Between the clamp flange and the thin bellows of a vacuum hose sits a rigid stub. Design it, with z = 0 at the end that seats in the flange.

- Flange, stainless 304, bore 100 mm: socket 106 mm across, from a shoulder at z = 0 to z = 2. The bores run flush.
- Clamp claws need everything outside 110 mm across kept clear from z = 2 to z = 18.
- Bellows, stainless 304, wall 0.2 mm: its end is a flat rim, 118 mm outside and 116 mm inside, with its face at z = 34.5. The first side wall stands 1.6 mm further on, reaches in to 100 mm across and hides the rim from the bore. Its root moves up to 0.87 mm towards the stub.
- The stub must centre the rim. Both joints are permanent and helium tight.
- Axial pull: 1,200 N.
- Mass: 0.4 kg at most.
- Vacuum to 1e-7 mbar, dry gases, 180 °C bake.
- Quantity: 1,000 a year.

Both neighbours are 304, so the stub is too, and both joints can be laser welded without filler. It is turned from tube, since every face is round about one axis.

At the flange, a 105.9 mm spigot has 0.1 mm of play in the socket. It is 2.5 mm long against a depth of 2 mm, so its end face closes first, ready for a weld from the bore.

The collar is 108 mm across, which clears the claws. Carried on at the bellows' 118 mm, it would take the stub to about 0.7 kg.

The bellows' rim can only be welded from outside. It lies on a lip 118 mm across and 2.3 mm thick. A 115.6 mm register centres it and backs the weld. The register is 0.6 mm high, which leaves 1.0 mm to a wall whose root moves 0.87 mm. A height of 0.8 mm would leave 0.07 mm too little, and the thin wall could rub on it when the hose is fully squeezed. Below the 0.4 mm chamfer, the register's straight side is still as high as the 0.2 mm rim.

Before the lip, a 103 mm neck keeps the weld's heat from running into the collar.

The part in OpenSCAD (millimetres):

```openscad
// Stub. Flange end on z = 0, weld lip toward +z.

$fn = 360;

LENGTH = 250;  // seal face to seal face
BORE = 100;
EDGE = 0.4;  // chamfers and edge rounds
SOCKET_D = 106;
SOCKET_Z = 8;  // from the flange's seal face to the shoulder that the stub butts on
BELLOWS_L = 165;
CREST_D = 118;
RIM_BORE = 116;  // each end is turned in to a narrow flat rim, which the weld melts
STUB_D = 108;
STUB_L = (LENGTH - BELLOWS_L) / 2 - SOCKET_Z;  // to the face that the rim lies on
COLLAR_L = 27;
SOCKET_PLAY = 0.1;  // on the diameter, both faces turned
SPIGOT_D = SOCKET_D - SOCKET_PLAY;
SPIGOT_L = 2.5;  // longer than the socket is deep, so that the seam in the bore closes
NECK_D = 103;  // floor of the gap before the first fold: it keeps the weld's heat in the lip
LIP_T = 2.3;  // the lip is the outer half of the end crest
LIP_Z = STUB_L - LIP_T;
LIP_R = 2;
REGISTER_PLAY = 0.4;  // on the diameter, in a formed rim
REGISTER_D = RIM_BORE - REGISTER_PLAY;  // centres the bellows and backs the weld
REGISTER_L = 0.6;  // low enough to clear the first side wall at full squeeze
MOUTH_R = 1;

TOP_Z = STUB_L + REGISTER_L;
ARC_STEPS = 24;  // facets in a quarter round

// Points of a quarter round, counterclockwise from the angle start.
function quarter(centre, r, start) =
    [for (i = [0 : ARC_STEPS])
        let (a = start + 90 * i / ARC_STEPS)
        centre + r * [cos(a), sin(a)]];

rotate_extrude()
    polygon(concat(
        [
            [BORE / 2, 0],
            // spigot
            [SPIGOT_D / 2 - EDGE, 0],
            [SPIGOT_D / 2, EDGE],
            [SPIGOT_D / 2, SPIGOT_L],
            // collar
            [STUB_D / 2, SPIGOT_L],
            [STUB_D / 2, COLLAR_L - EDGE],
            [STUB_D / 2 - EDGE, COLLAR_L],
            // neck
            [NECK_D / 2, COLLAR_L],
            [NECK_D / 2, LIP_Z]
        ],
        // lip
        quarter([CREST_D / 2 - LIP_R, LIP_Z + LIP_R], LIP_R, -90),
        [
            [CREST_D / 2, STUB_L],
            // register
            [REGISTER_D / 2, STUB_L],
            [REGISTER_D / 2, TOP_Z - EDGE],
            [REGISTER_D / 2 - EDGE, TOP_Z]
        ],
        // mouth of the bore
        quarter([BORE / 2 + MOUTH_R, TOP_Z - MOUTH_R], MOUTH_R, 90)
    ));
```
